This cover closes a bench mixer over its mains parts and sheds spills; 3,000 are needed a year. From mid-plan and bench level, it meets a 137 x 266 mm base at z 60, curving down forward from y 0 (R238 to 37°), over a tongue 1.6 inside the skin and 2.5 high, with 3.5 mm screws rising past (±50,−111,32) and (±50,115,68); the base's inlet is at the rear, x 25. At (0,53) a 27 mm neck circles at 1.75 radius and sinks 1.5, carrying a skirt of 44 bore and 46 outside down to z 85, a 44 mm square mount and a tray at z 100.5. A panel at (0,−81.5,70.5), sloping 35°, takes a 98 x 98.5 x 0.28 film, 33 x 17 x 1 filters over 30 x 14 displays at (±19,22.5), keys at (±20.5,7) and (±20.5,−7.5), a 27.2 x 13.2 rocker at (0,−30), and a board 9.55 below, screwed at (±37,−11) and (±37,38).

Mains parts underneath call for a flame-rated plastic, so it is moulded in PC-ABS V0 with 2.5 mm walls. The sides lean by 6° and the mould parts along the curved joint, without slides.

The neck's opening is 34.5 mm, which leaves 2 mm all round its circle. An upstand 4.5 mm high rises inside the hanging skirt, so drips land outside it. Round both stands a collar, 53 mm wide inside, whose top at z 96.5 stays 2.5 mm below the tray when that sinks. A 10 mm gutter at x −8 leads spills over the rear wall, clear of the inlet.

The panel is 3 mm thick, with a 0.4 mm recess that sinks the film below the surface. The board's pillars stand upright so that they leave the mould. Their screw holes slope at 35°, across the pull, and are drilled afterwards in a jig.

CAD program (build123d, mm):

```python
"""Upper housing."""

import math
from functools import cache
from build123d import *

LENGTH, WIDTH, HEIGHT, BOW, REAR_R, FRONT_R = 266, 137, 114, 7, 11, 16
SEAM_Z = 60
DECK_Z = 90
SEAM_R = 238
DECK_R = 150
RAMP = 37
UPPER_LEAN = 6
WALL = 2.5
SEAM_GAP = 0.5
LIP_T = 1.3
LIP_H = 2.6
COLLAR, COLLAR_R, COLLAR_Z = 58, 15, 96.5
WELL_Z, WELL_HOLE, UPSTAND_T, UPSTAND_H = 82.5, 34.5, 1.5, 4.5
DRAIN_X, DRAIN_W, DRAIN_FALL = -8, 10, 1.5  # a gutter leads spills from the collar over the rear wall, away from the inlet
CASE_X = 50
CASE_FRONT = -111
CASE_REAR = 115
COLUMNS = [(x, y, top) for y, top in ((CASE_FRONT, 32), (CASE_REAR, 68)) for x in (-CASE_X, CASE_X)]  # heights
SLOPE = 35
PANEL = Location((0, -81.5, 70.5), (SLOPE, 0, 0))
RIM = 3.5
RECESS = 0.4
WINDOWS = [(x, 22.5) for x in (-19, 19)]
KEYS = [(x, y) for x in (-20.5, 20.5) for y in (7, -7.5)]
KEY_H = 0.5
ROCKER_Y = -30
PANEL_T, FILTER, FILTER_T, ROCKER_HOLE = 3, (33, 17), 1, (27.2, 13.2)
KEY_HOLE, KEY_HOLE_Y = (16, 27), -1.5  # one opening under each pair of keys lets the film give
DISPLAY = (30, 14, 7.2)
KEY_SWITCH_H = 9.5
KEY_GAP = 0.15
OPENINGS = [*[(at, DISPLAY[0] + 0.8, DISPLAY[1] + 0.8, RECESS + FILTER_T) for at in WINDOWS],  # place, width, height, depth of the mouth
            *[((x, KEY_HOLE_Y), *KEY_HOLE, RECESS) for x, y in KEYS[::2]], ((0, ROCKER_Y), *ROCKER_HOLE, RECESS)]
CONTROL_HOLES = [(x, y) for y in (-11, 38) for x in (-37, 37)]
CONTROL_TOP, PANEL_PILOT = KEY_H - RECESS - KEY_GAP - KEY_SWITCH_H, (1.7, 7)
AXIS_Y = 53
UP, DOWN = (Align.CENTER, Align.CENTER, Align.MIN), (Align.CENTER, Align.CENTER, Align.MAX)


def tan(degrees):
    return math.tan(math.radians(degrees))


def boss(d, length, slope=1, mode=Mode.ADD):
    """A drafted round that is d across at z = 0 and widens toward z = length."""
    ends = (d / 2, d / 2 + abs(length) * tan(slope))
    Cone(*(ends if length > 0 else ends[::-1]), abs(length), align=UP if length > 0 else DOWN, mode=mode)


def plan(z, lean, inset):
    """The outline at height z of walls that lean away from the seam."""
    def step(y):
        return inset + tan(lean) * (z - SEAM_Z + SEAM_R - math.sqrt(SEAM_R**2 - y**2))
    nose, corner = -LENGTH / 2, BOW - LENGTH / 2
    side, rear, x, y = WIDTH / 2 - step(0), LENGTH / 2 - step(0), WIDTH / 2 - step(corner), corner + step(corner)
    with BuildSketch() as outline:
        with BuildLine():
            Polyline((-side, 0), (-side, rear), (side, rear), (side, 0))
            for s in (1, -1):
                TangentArc((s * side, 0), (s * x, y), tangent=(0, -1))
            ThreePointArc((-x, y), (0, nose + step(nose)), (x, y))
        make_face()
        fillet(outline.vertices().group_by(Axis.Y)[-1], max(REAR_R - step(0), 2))
        fillet(outline.vertices().group_by(Axis.Y)[0], FRONT_R - step(corner + BOW))
    return outline.sketch


@cache
def walls(lean, inset, start, end):
    with BuildPart() as body:
        with BuildSketch(Plane.XY.offset(start)):
            add(plan(start, lean, inset))
        extrude(amount=end - start)
        draft(body.faces() - body.faces().filter_by(Plane.XY), Plane.XY.offset(start), lean)
    return body.part


@cache
def under(z, radius):
    """All that lies under a level that bends down to the front: the seam or the deck."""
    with BuildPart() as body:
        with BuildSketch(Plane.YZ):
            with BuildLine():
                bend = JernArc((0, z), (-1, 0), radius, RAMP)
                ramp = PolarLine(bend @ 1, LENGTH / 2, direction=bend % 1)
                Polyline(ramp @ 1, ((ramp @ 1).X, -HEIGHT), (LENGTH, -HEIGHT), (LENGTH, z), (0, z))
            make_face()
        extrude(amount=WIDTH, both=True)
    return body.part


def under_seam(rise=0):
    return under(SEAM_Z + rise, SEAM_R)


def panel_outline(grow=0):
    with BuildSketch() as outline:
        with BuildLine():
            sides = Polyline((-49.5, -44.5), (-45, 49.5), (45, 49.5), (49.5, -44.5))
            ThreePointArc(sides @ 1, (0, -49), sides @ 0)
        make_face()
        fillet(outline.vertices().group_by(Axis.Y)[0], 9)
        fillet(outline.vertices().group_by(Axis.Y)[-1], 6)
        if grow:
            offset(amount=grow)
    return outline.sketch


@cache
def hood(inset):
    """The solid form of the upper housing with its panel seat, inset from the skin."""
    with BuildPart() as body:
        add(walls(UPPER_LEAN, inset, 5, DECK_Z + 5))
        add(under(DECK_Z - inset, DECK_R - inset), mode=Mode.INTERSECT)
        deck = Shell([face for face in body.faces() if face.normal_at().Z > 0.7])
        fillet([edge for edge in deck.edges() if abs(edge.center().X) > 1 or abs(edge.center().Y) > 120], 4 - inset)
        with BuildSketch(PANEL * Pos(0, 0, -inset * PANEL_T / WALL)):
            add(panel_outline(RIM - 0.6 * inset))
        with BuildSketch(PANEL * Pos(0, -6.5 - 0.3 * inset, -20 - inset)):
            add(panel_outline(16 - 0.65 * inset))
        loft(ruled=True)
        if not inset:
            fillet(body.edges(Select.NEW), 5)
            fillet(body.faces().filter_by(Plane(PANEL)).sort_by(SortBy.AREA)[-1].edges(), 1.5)
    return body.part


def drain(wall=0):
    """The room in the gutter, or with its wall its body"""
    start = Location((DRAIN_X, AXIS_Y + COLLAR / 2 - WALL - 1.5, WELL_Z - 0.2 - wall), (-DRAIN_FALL, 0, 0))
    with BuildPart() as room:
        with BuildSketch(start):
            Rectangle(DRAIN_W + 2 * wall, 60, align=(Align.CENTER, Align.MIN))
        extrude(amount=20, taper=-3)
        fillet(room.faces().sort_by(Axis.Z)[0].edges().sort_by(Axis.X)[::3], 1 + wall)
    return room.part


def well():
    """The inside of the collar; an upstand rises round the opening for the neck."""
    with BuildPart() as room:
        with BuildSketch(Pos(0, AXIS_Y, COLLAR_Z)):
            RectangleRounded(COLLAR - 2 * WALL, COLLAR - 2 * WALL, COLLAR_R - WALL)
        extrude(amount=WELL_Z - COLLAR_Z, taper=1)
        with Locations((0, AXIS_Y, WELL_Z + UPSTAND_H)):
            boss(WELL_HOLE + 2 * UPSTAND_T, -UPSTAND_H, mode=Mode.SUBTRACT)
        with Locations((0, AXIS_Y, WELL_Z - WALL)):
            boss(WELL_HOLE, WALL + UPSTAND_H, 0.6)
    return room.part


def recesses():
    """Seats for the overlay and the two filters, bevelled to leave the mould."""
    with BuildPart() as room:
        for depth, grow in ((RECESS, 0.1), (-0.2, 0.6)):
            with BuildSketch(PANEL * Pos(0, 0, -depth)):
                add(panel_outline(grow))
        loft(ruled=True)
        with BuildSketch(PANEL * Pos(0, 0, -RECESS - FILTER_T)):
            with Locations(WINDOWS):
                RectangleRounded(FILTER[0] + 0.3, FILTER[1] + 0.3, 1)
        extrude(amount=FILTER_T + 0.1, taper=-40)
    return room.part


def board_pillars():
    """Upright, so that they leave the mould; their ends lie in the plane of the control board"""
    with BuildPart() as pillars:
        for x, y in CONTROL_HOLES:
            with BuildSketch(Pos((PANEL * Pos(x, y, CONTROL_TOP)).position + (0, -1.8, -6))):
                SlotOverall(10, 4.6, rotation=90)
        extrude(amount=20, taper=-0.5)
        split(bisect_by=Plane(PANEL * Pos(0, 0, CONTROL_TOP)))
    return pillars.part


@cache
def make_upper_housing(drilled=True):
    with BuildPart() as bosses:
        for x, y, z in COLUMNS:
            with Locations((x, y, z)):
                boss(8.5, DECK_Z - z, 0.6)
        add(board_pillars())
        add(drain(WALL))
        add(hood(WALL / 2), mode=Mode.INTERSECT)
    with BuildPart() as housing:
        add(hood(0))
        with BuildSketch(Pos(0, AXIS_Y, DECK_Z)):
            RectangleRounded(COLLAR + 0.6, COLLAR + 0.6, COLLAR_R)
        extrude(amount=COLLAR_Z - DECK_Z, taper=2)
        fillet(housing.edges(Select.LAST).group_by(Axis.Z)[0], 1.5)
        add(hood(WALL), mode=Mode.SUBTRACT)
        add(under_seam(SEAM_GAP), mode=Mode.SUBTRACT)
        add(walls(UPPER_LEAN, LIP_T, 5, DECK_Z) & under_seam(LIP_H), mode=Mode.SUBTRACT)
        with BuildSketch(Pos(0, AXIS_Y, DECK_Z - 1)):
            RectangleRounded(COLLAR, COLLAR, COLLAR_R)
        extrude(amount=WELL_Z - WALL - DECK_Z + 1, taper=1)
        add(bosses.part)
        add(well(), mode=Mode.SUBTRACT)
        fillet(housing.edges().filter_by_position(Axis.Z, COLLAR_Z - 0.01, COLLAR_Z + 0.01).filter_by_position(Axis.Y, 0, LENGTH), 0.8)
        add([drain(), recesses()], mode=Mode.SUBTRACT)
        with BuildSketch(PANEL):
            for at, wide, high, _ in OPENINGS:
                with Locations(at):
                    Rectangle(wide, high)
        extrude(amount=-PANEL_T - 0.5, mode=Mode.SUBTRACT)
        for (x, y, z), depth in zip(COLUMNS, (14.5, 14.5, 20, 20)):  # pilot holes
            with Locations((x, y, z)):
                boss(2.9, depth, -0.5, mode=Mode.SUBTRACT)
        if drilled:
            with Locations(PANEL * Pos(0, 0, CONTROL_TOP)), Locations(CONTROL_HOLES):
                Cylinder(PANEL_PILOT[0] / 2, PANEL_PILOT[1], align=UP, mode=Mode.SUBTRACT)
    return housing.part


result = make_upper_housing()
```
